- Job: the level platform inside a robot's body that carries neck, arms, camera and a circuit board, and ties the body shells to the frame.
- Datum: top face on the body's axis; x sideways, the robot faces -y.
- Neck post: Ø12 spigot, four M3 on Ø19, collar Ø25. Neck cup: M3-size screws from below at (±34, 28.5).
- Arm brackets: M3 from above at (±23.4, 1.8) and (±13.7, -19.1). Camera: M3 at (±8, -43.5).
- Board: two M3 posts at (±25, 37).
- Legs: inner faces at x = ±46, M3 from outside at y = ±18. Front shell: y = -58, x = ±10. Rear shell: y = 54, x = ±23. All these screws lie 15 below the top.
- Leads pass at (0, 21) and (0, -26.5) in grommets for Ø13 holes.
- Load: 50 N sideways, 109 above the top.
- 50 a year, indoors.

Everything here meets either a level face or an upright one, so a single folded sheet does it: a flat top with two side flanges for the legs, a front flange for the chest and two small tabs for the back. All reach 22 mm down from the top, which leaves 7 mm from the screws' centres to the edge.

The neck sets the thickness. It brings 50 N x 109 mm = 5.5 N m, half of it to each side. If only a strip as wide as the post's collar works, 25 mm, then 3 mm sheet sees 73 MPa. In 1.5 mm it would be 290, beyond the 190 or so at which 5052-H32 yields.

Twelve press nuts let the arms, camera, legs and rear shell be screwed on from one side. The outline is laser-cut; clearance holes near bends and edges are drilled after folding, so that the bend can't pull them out of place.

The model, in CadQuery:

```python
"""Frame deck. Its top face, the brief's datum, lies at z = 118 here."""

import cadquery as cq

SIDES = (1, -1)
SHEET = 1.5
HEAVY = 3
CLEAR = {2: 2.2, 2.5: 2.9, 3: 3.4, 4: 4.5, 8: 9}  # clearance holes
CLINCH_HOLE = {3: 4.2, 4: 5.4}
STANDOFF_HOLE = {2.5: 4.2, 3: 4.2, 4: 7.1}
DECK_Z = 118
FRAME_W = 95
FRAME_LEG = 60
DECK_Y = (-58, 54)
TAB_Z = 103
FRONT_SCREWS = [(s * 10, TAB_Z) for s in SIDES]
REAR_SCREWS = [(s * 23, TAB_Z) for s in SIDES]
LEG_SCREW_Y = 18
NECK_LEGS = [(s * 34, 28.5) for s in SIDES]
CAMERA_SCREWS = [(s * 8, -43.5) for s in SIDES]
JUNCTION_Y = 37
JUNCTION_HOLES = [(s * 25, 0) for s in SIDES]
DECK_HOLES = [(0, 21), (0, -26.5)]
LEAD_HOLE = 13
SHOULDER_ANGLE = 65
SHOULDER_SCREWS = [(s * 11.5, -20.5) for s in SIDES]
POST_SPIGOT = 12
POST_PCD = 19

side, toe = FRAME_W / 2 - SHEET, TAB_Z - 7
front, back = DECK_Y
bend = 2 * HEAVY  # outside radius
flat, tab = side - bend, 30


def flange(plane, edge, half_width):
    """A leg bent down from the deck at its outer edge, with an inside radius of one thickness."""
    inward = -1 if edge > 0 else 1
    return (
        plane.moveTo(edge, toe)
        .lineTo(edge, DECK_Z - bend)
        .tangentArcPoint((inward * bend, bend))
        .lineTo(edge + inward * 10, DECK_Z)
        .lineTo(edge + inward * 10, DECK_Z - HEAVY)
        .lineTo(edge + inward * bend, DECK_Z - HEAVY)
        .tangentArcPoint((-inward * HEAVY, -HEAVY))
        .lineTo(edge + inward * HEAVY, toe)
        .close()
        .extrude(half_width, both=True)
    )


half = [(tab, front + bend), (flat, -FRAME_LEG / 2 - 6), (flat, FRAME_LEG / 2 + 6), (tab, back - bend)]
piece = (
    cq.Workplane("XY", origin=(0, 0, DECK_Z))
    .polyline(half + [(-x, y) for x, y in half[::-1]])
    .close()
    .extrude(-HEAVY)
)
for s in SIDES:
    piece = piece.union(flange(cq.Workplane("XZ"), s * side, FRAME_LEG / 2))
piece = piece.union(flange(cq.Workplane("YZ"), front, 18))
for x, _ in REAR_SCREWS:
    piece = piece.union(flange(cq.Workplane("YZ", origin=(x, 0, 0)), back, 7))

# holes in the deck
deck = cq.Workplane("XY", origin=(0, 0, DECK_Z))
piece = piece.copyWorkplane(deck).pushPoints(DECK_HOLES).hole(LEAD_HOLE, 8)
piece = piece.copyWorkplane(deck).pushPoints([(0, 0)]).hole(POST_SPIGOT + 0.2, 8)
piece = piece.copyWorkplane(deck).polarArray(POST_PCD / 2, 45, 360, 4).hole(CLEAR[3], 8)
piece = piece.copyWorkplane(deck).pushPoints(NECK_LEGS).hole(CLEAR[3], 8)
piece = piece.copyWorkplane(deck).pushPoints(CAMERA_SCREWS).hole(CLINCH_HOLE[3], 8)
for s in SIDES:
    piece = (
        piece.copyWorkplane(deck)
        .transformed(rotate=(0, 0, s * SHOULDER_ANGLE))
        .pushPoints(SHOULDER_SCREWS)
        .hole(CLINCH_HOLE[3], 8)
    )
piece = (
    piece.copyWorkplane(deck)
    .pushPoints([(x, JUNCTION_Y + y) for x, y in JUNCTION_HOLES])
    .hole(STANDOFF_HOLE[3], 8)
)

# holes in the tabs and legs
piece = (
    piece.copyWorkplane(cq.Workplane("XZ", origin=(0, front, 0)))
    .pushPoints(FRONT_SCREWS)
    .hole(CLEAR[3], 8)
)
piece = (
    piece.copyWorkplane(cq.Workplane("ZX", origin=(0, back, 0)))
    .pushPoints([(z, x) for x, z in REAR_SCREWS])
    .hole(CLINCH_HOLE[3], 8)
)
piece = (
    piece.copyWorkplane(cq.Workplane("YZ", origin=(side, 0, 0)))
    .pushPoints([(t * LEG_SCREW_Y, TAB_Z) for t in SIDES])
    .hole(CLINCH_HOLE[3])
)

result = piece
```
